Three identical direct-drive motors turn a camera gimbal, and this is the body of each one. We need 60 a year.

Measure from the rear face. The bought stator is 50 mm across and 20 mm long and sits from 7 to 27 mm. Its end windings, 46 mm across, stand out 2.5 mm more. A 30 x 42 x 7 mm bearing ends flush with the front face at 41 mm. Its outer ring must slide, pushed forward by a wave washer 41.6 mm across that works at 2 mm height. A rear cover enters the back 3 mm deep on a 50 mm spigot.

Two of the gimbal's links take it in 62.1 mm pockets and hold its front face; the third holds its rear face. Each uses four M3 screws on a 56 mm circle. Worst load at the rear face is 29 N·m with 127 N of pull. It works outdoors.

Stator, bearing and rear cover must share one axis, so I turn the body from 6061-T6, 62 mm across and 41 mm long. Aluminium also carries the winding's heat outward.

The rear bore is 50.05 mm, which leaves a thin film of glue round the stator and centres the cover's spigot. It ends in a step at 27 mm that sets the stator's depth. A 48 mm relief to 30 mm clears the end windings.

Then comes a 2 mm ledge with a 36 mm opening, on which the wave washer rests. The bearing's seat is 42.02 mm, so the outer ring can slide.

The wall round the stator is 6 mm, just enough for M3 threads on the 56 mm circle. Each end has four, 10 mm deep. The moment can come from any side. At worst it pulls along a diagonal and loads one screw with 29,000 / (2 × 28) = 518 N, and the pull adds 32 N, which is easy for that depth. The mouths are chamfered to lead parts in.

The model, in build123d:

```python
"""Motor housing."""

import math
from build123d import *

PITCH = {2.5: 0.45, 3: 0.5, 4: 0.7, 5: 0.8, 6: 1, 8: 1, 12: 1, 17: 1}
TAP_DRILL = {2.5: 2.05, 3: 2.5, 4: 3.3, 5: 4.2, 6: 5, 8: 7, 12: 11}
LEAD_IN = 0.5
HOUSING_D, HOUSING_L, HOUSING_BOLTS = 62, 41, 56
STATOR_D = 50
STATOR_Z = (7, 27)
BOND = 0.05
FRONT_BEARING = (30, 42, 7)
FRONT_SEAT, FRONT_SHOULDER = FRONT_BEARING[1] + 0.02, 36  # G6: the outer ring slides on its wave washer
WAVE_H = 2
LOW = (Align.CENTER, Align.CENTER, Align.MIN)
UP = (0, 0, 1)
DOWN = (0, 0, -1)


def polar(r, angle):
    return r * math.cos(math.radians(angle)), r * math.sin(math.radians(angle))


def ring(d, count=4, start=45):
    return [polar(d / 2, start + 360 * k / count) for k in range(count)]


def on(points, z):
    return [(x, y, z) for x, y in points]


def drill(points, way, d, depth):
    with Locations(*[Plane(p, z_dir=way) for p in points]):
        Cylinder(d / 2, depth, align=LOW, mode=Mode.SUBTRACT)


def tap(points, way, m, depth):
    """A blind thread, drilled three pitches deeper."""
    drill(points, way, m, depth)
    drill(points, way, TAP_DRILL[m], depth + 3 * PITCH[m])


def turned(profile):
    """A solid of revolution about z from (diameter, z) corners."""
    with BuildPart() as part:
        with BuildSketch(Plane.XZ):
            Polygon(*[(d / 2, z) for d, z in profile], align=None)
        revolve(axis=Axis.Z)
    return part.part


HOUSING_HOLES = ring(HOUSING_BOLTS)
BEARING_Z = HOUSING_L - FRONT_BEARING[2]
STATOR_SEAT = STATOR_D + BOND
WAVE_Z = BEARING_Z - WAVE_H
HOUSING_PROFILE = [(FRONT_BEARING[1] + 1, HOUSING_L), (HOUSING_D - 1, HOUSING_L), (HOUSING_D, HOUSING_L - LEAD_IN), (HOUSING_D, LEAD_IN), (HOUSING_D - 1, 0),
                   (STATOR_SEAT + 1, 0), (STATOR_SEAT, LEAD_IN), (STATOR_SEAT, STATOR_Z[1]), (STATOR_D - 2, STATOR_Z[1]), (STATOR_D - 2, WAVE_Z - 2),
                   (FRONT_SHOULDER, WAVE_Z - 2), (FRONT_SHOULDER, WAVE_Z), (FRONT_SEAT, WAVE_Z), (FRONT_SEAT, HOUSING_L - LEAD_IN)]
HOUSING_THREAD = 10

with BuildPart() as housing:
    add(turned(HOUSING_PROFILE))
    tap(on(HOUSING_HOLES, 0), UP, 3, HOUSING_THREAD)
    tap(on(HOUSING_HOLES, HOUSING_L), DOWN, 3, HOUSING_THREAD)

result = housing.part
```
